A charging dock's hollow shell needs a floor that closes it and backs up two sprung contacts. All positions are from the floor under the middle of the tower's front; the ramp points to -x.

- Shell ramp: top surface 3.4 high at x -70, rising 5 degrees, 1.6 thick.
- Shell outline at its lower rim: 96 wide at x -70, widening to 122 at x 0 and straight from there to x 36; a round-ended notch 36 wide runs in from the tip to x -16. Corner radii are 29 at the tip, 5 at the notch's mouth, 60 at x 0 and 16.5 at the back. The walls are 1.6 thick.
- Tower bosses: 5.6 in diameter, ending at z 49, at (17.5, ±32), for 2.6 x 8 screws.
- Ramp bosses: ending at z 2.4, at (-12, ±43), for countersunk 2.2 x 6 screws.
- Contacts at (-46, ±30): undersides at z 9.3 when free; they must stop after 1.4 of travel.
- Their coil springs have an inside diameter of 3.7, stand on z 2.4 and push with 0.7 to 1.1 N.
- Stick-on feet, 1 thick, go underneath.
- 100,000 a year.

The feet put the underside at z 1, and the springs' seat at z 2.4 makes the plate 1.4 mm thick. It is an ABS injection moulding, because pillars, ribs and pegs then come in the same shot.

Two hollow pillars rise to the tower bosses at z 49. Screws go up inside them from below, so an 8 mm screw is enough, and a shallow socket at each top centres the boss.

The springs push the plate and the ramp apart 34 mm beyond the nearest screws. Four ribs at y = ±23 and ±38 run past both sides of each contact and back under the tower, and carry that push to the screws. Their tops follow the ramp's underside with 0.15 mm of clearance.

A peg 3.2 mm in diameter stands in each spring with 0.25 mm of play. It ends at z 7.9, so it guides the coil and also stops the contact after exactly 1.4 mm.

The part in OpenSCAD (millimetres):

```openscad
// Dock base.

$fn = 96;
eps = 0.01;

SIDES = [-1, 1];
WALL = 2;
THIN = 1.6;
RIB_DRAFT = 0.6;
BOSS_D = 5.6;
CLEAR_D = 2.9;
SMALL_CLEAR_D = 2.5;
HEAD_ROOM_D = 5.6;
SMALL_SUNK_HEAD_D = 4;
PAD_Y = 30;
DOCK_TIP_X = -70;
DOCK_BACK_X = 36;
DOCK_TIP_W = 96;
DOCK_W = 122;
DOCK_TIP_Z = 3.4;
DOCK_SLOPE = 5;
NOTCH_W = 36;
NOTCH_X = -34;
TOWER = [0, 35, -59, 59];
TOWER_R = 15;
CONTACT_X = -46;
CONTACT_T = 0.3;
CONTACT_TOP_Z = 9.6;
CONTACT_TRAVEL = 1.4;
DOCK_BASE_Z = 1;
DOCK_BASE_T = 1.4;
DOCK_JOINT_Z = 49;
DOCK_MID_X = (TOWER[0] + TOWER[1]) / 2;
DOCK_SCREWS = [for (s = SIDES) [DOCK_MID_X, s * 32]];
RAMP_SCREWS = [for (s = SIDES) [-12, s * 43]];
BASE_RIBS_Y = [23, 38];

top = DOCK_BASE_Z + DOCK_BASE_T;

function ramp_z(x) = DOCK_TIP_Z + (x - DOCK_TIP_X) * tan(DOCK_SLOPE);

// Arc of radius r in a convex corner, where the outline turns left from one heading to another
function rounded(corner, r, from, to, steps = 32) =
    let (out = (from + to) / 2 - 90,
         centre = corner - r / cos((to - from) / 2) * [cos(out), sin(out)])
    [for (i = [0 : steps])
        let (a = from + (to - from) * i / steps - 90)
        centre + r * [cos(a), sin(a)]];

// A rectangle at z0, extruded to z1 and narrowing on the way
module pad(area, z0, z1, draft) {
    size = [area[1] - area[0], area[3] - area[2]];
    inset = (z1 - z0) * tan(draft);
    translate([(area[0] + area[1]) / 2, (area[2] + area[3]) / 2, z0])
        linear_extrude(z1 - z0, scale = [1 - 2 * inset / size[0], 1 - 2 * inset / size[1]])
            square(size, center = true);
}

// Diameter d at z0, narrowing toward z1
module post(d, z0, z1, draft = RIB_DRAFT)
    translate([0, 0, z0])
        cylinder(h = z1 - z0, r1 = d / 2, r2 = d / 2 - (z1 - z0) * tan(draft));

// Diameter d at the tip, widening down to the root
module boss(tip, root, d = BOSS_D)
    post(d + 2 * (tip - root) * tan(RIB_DRAFT), root, tip);

// A hollow pillar with a socket for the boss that it is screwed to, and the room cut out of it
module pillar(foot, joint)
    boss(joint + 1.5, foot, HEAD_ROOM_D + 2 * THIN);

module screw_well(foot, joint) {
    seat = joint - WALL;
    r = HEAD_ROOM_D / 2;
    rotate_extrude()
        polygon([
            [0, foot - 2],
            [r + (seat - foot + 2) * tan(RIB_DRAFT), foot - 2],
            [r, seat],
            [CLEAR_D / 2, seat],
            [CLEAR_D / 2, joint],
            [BOSS_D / 2 + 0.15, joint],
            [BOSS_D / 2 + 0.5, joint + 1.5],
            [BOSS_D / 2 + 0.5, joint + 1.5 + eps],
            [0, joint + 1.5 + eps]
        ]);
}

module ramp_plan(inset = 0) {
    half = DOCK_W / 2 - inset;
    notch = NOTCH_W / 2 + inset;
    tip = DOCK_TIP_X + inset;
    back = DOCK_BACK_X - inset;
    nose = DOCK_TIP_W / 2 - inset;
    flare = atan((half - nose) / (TOWER[0] - tip));
    side = concat(
        rounded([back, half], TOWER_R + 1.5 - inset, 90, 180),
        rounded([TOWER[0], half], 60 - inset, 180, 180 + flare),
        rounded([tip, nose], 29 - inset, 180 + flare, 270)
    );
    difference() {
        polygon(concat(side, [for (i = [len(side) - 1 : -1 : 0]) [side[i][0], -side[i][1]]]));
        hull()
            for (x = [NOTCH_X - 100, NOTCH_X])
                translate([x, 0]) circle(notch);
    }
}

// Everything above the ramp's slope, lowered by depth
module above_ramp(depth = 0)
    translate([DOCK_TIP_X, 0, DOCK_TIP_Z - depth])
        rotate([0, -DOCK_SLOPE, 0])
            translate([0, -DOCK_W / 2, 0])
                cube([150, DOCK_W, 30]);

module plate()
    translate([0, 0, DOCK_BASE_Z])
        linear_extrude(DOCK_BASE_T)
            intersection() {
                ramp_plan(THIN + 0.3);
                translate([CONTACT_X - 15, -DOCK_W / 2]) square([150, DOCK_W]);
            }

// Ribs follow the ramp's underside, and carry the springs' push back to the screws
module ribs()
    difference() {
        for (y = BASE_RIBS_Y, s = SIDES)
            pad([CONTACT_X - 4, TOWER[0] + 6, s * y - 0.6, s * y + 0.6],
                top - 0.5, ramp_z(TOWER[0]), RIB_DRAFT);
        above_ramp(THIN + 0.15);
    }

difference() {
    union() {
        plate();
        ribs();
        for (p = DOCK_SCREWS)
            translate(p) pillar(top - 0.5, DOCK_JOINT_Z);
        // pegs guide the springs and stop the contacts
        for (s = SIDES)
            translate([CONTACT_X, s * PAD_Y])
                post(3.2, top - eps, CONTACT_TOP_Z - CONTACT_T - CONTACT_TRAVEL, 2);
    }
    for (p = RAMP_SCREWS)
        translate(p) {
            post(SMALL_CLEAR_D, DOCK_BASE_Z - eps, top + eps, 0);
            post(SMALL_SUNK_HEAD_D + 2 * eps, DOCK_BASE_Z - eps, DOCK_BASE_Z + 1, 45);
        }
    for (p = DOCK_SCREWS)
        translate(p) screw_well(top - 0.5, DOCK_JOINT_Z);
}
```
